- Seals the belt cover on the wrist of a foundry robot against slurry and sand, and keeps traces of grease in.
- Datum: the wrist's bend axis, x toward the elbow.
- The milled face follows two circles joined by tangents: radius 104 at the origin and 67 at x = 203.
- Openings in that face: radius 91 at the origin, 51.5 at x = 203. The cover's own hollow is smaller, with radii of about 81 and 43.
- Ten M5 screws: five at radius 97.5 round the origin, at 180° and 50° and 105° to either side; three at radius 59.5 round x = 203, at 0° and ±80°; two at (118, ±75).
- The cover comes off whenever the belts are tensioned.
- 60 a year.

The sealing band is narrowest round the large opening, 13 mm with a screw in it, so a cord in a groove would have no room. A flat sheet does.

I choose 1 mm NBR, which stands grease and can be used again after the cover has been off. Sixty a year don't pay for a cutting die, so it is laser-cut.

The outside follows the face. The window is one smooth loop, radius 92 at the large end and 50 at the small. That leaves 12 mm of rubber at the large end, and at least 2.6 mm between the 5.5 mm screw holes and the window. At the small end the rubber overhangs the opening by 1.5 mm, which does no harm because the cover backs it.

The screws press it to about 0.85 mm, enough to take up the milling marks.

CAD program (FreeCAD, mm):

```python
"""Cover gasket."""

import math

import FreeCAD as App
import Part
from FreeCAD import Vector

CLEAR = {3: 3.4, 4: 4.5, 5: 5.5, 6: 6.6, 8: 9, 10: 11, 12: 13.5, 16: 17.5, 20: 22}
O = (0, 0)


def polar(r, angle, centre=O):
    return centre[0] + r * math.cos(math.radians(angle)), centre[1] + r * math.sin(math.radians(angle))


def groups(d, middles, offsets, centre=O):
    return [polar(d / 2, m + o, centre) for m in middles for o in offsets]


HAND_D = 180
CROSS = 203
COVER_OUTLINE = [(0, 0, 104), (CROSS, 0, 67)]
COVER_SCREWS = [*groups(195, (180,), (-105, -50, 0, 50, 105)), *groups(119, (0,), (-80, 0, 80), (CROSS, 0)), (118, 75), (118, -75)]
GASKET_T = 1
GASKET_WINDOW = [(0, 0, HAND_D / 2 + 2), (CROSS, 0, 50)]


def arcs(outline):
    """Start, middle and end of each corner's arc; straight lines join them."""
    normals = [math.degrees(math.atan2(d - b, c - a) - math.acos((r - s) / math.hypot(c - a, d - b)))
               for (a, b, r), (c, d, s) in zip(outline, [*outline[1:], outline[0]])]
    out = []
    for k, (a, b, r) in enumerate(outline):
        first, last = normals[k - 1], normals[k]
        sweep = (last - first) % 360
        out.append([polar(r, first + sweep * f, (a, b)) for f in (0, 0.5, 1)])
    return out


def wire(outline):
    bows = [[Vector(x, y, 0) for x, y in arc] for arc in arcs(outline)]
    edges = []
    for bow, after in zip(bows, [*bows[1:], bows[0]]):
        edges.append(Part.Arc(*bow).toShape())
        edges.append(Part.LineSegment(bow[2], after[0]).toShape())
    return Part.Wire(edges)


def slab(outline, thickness):
    return Part.Face(wire(outline)).extrude(Vector(0, 0, thickness))


def flat_piece(outline, thickness, holes):
    """A laser-cut piece with round holes: (spot, diameter)."""
    piece = slab(outline, thickness)
    return piece.cut([Part.makeCylinder(d / 2, thickness, Vector(*spot, 0)) for spot, d in holes])


gasket = flat_piece(COVER_OUTLINE, GASKET_T, [(p, CLEAR[5]) for p in COVER_SCREWS])
gasket = gasket.cut(slab(GASKET_WINDOW, GASKET_T))

result = gasket
Part.show(result)
```
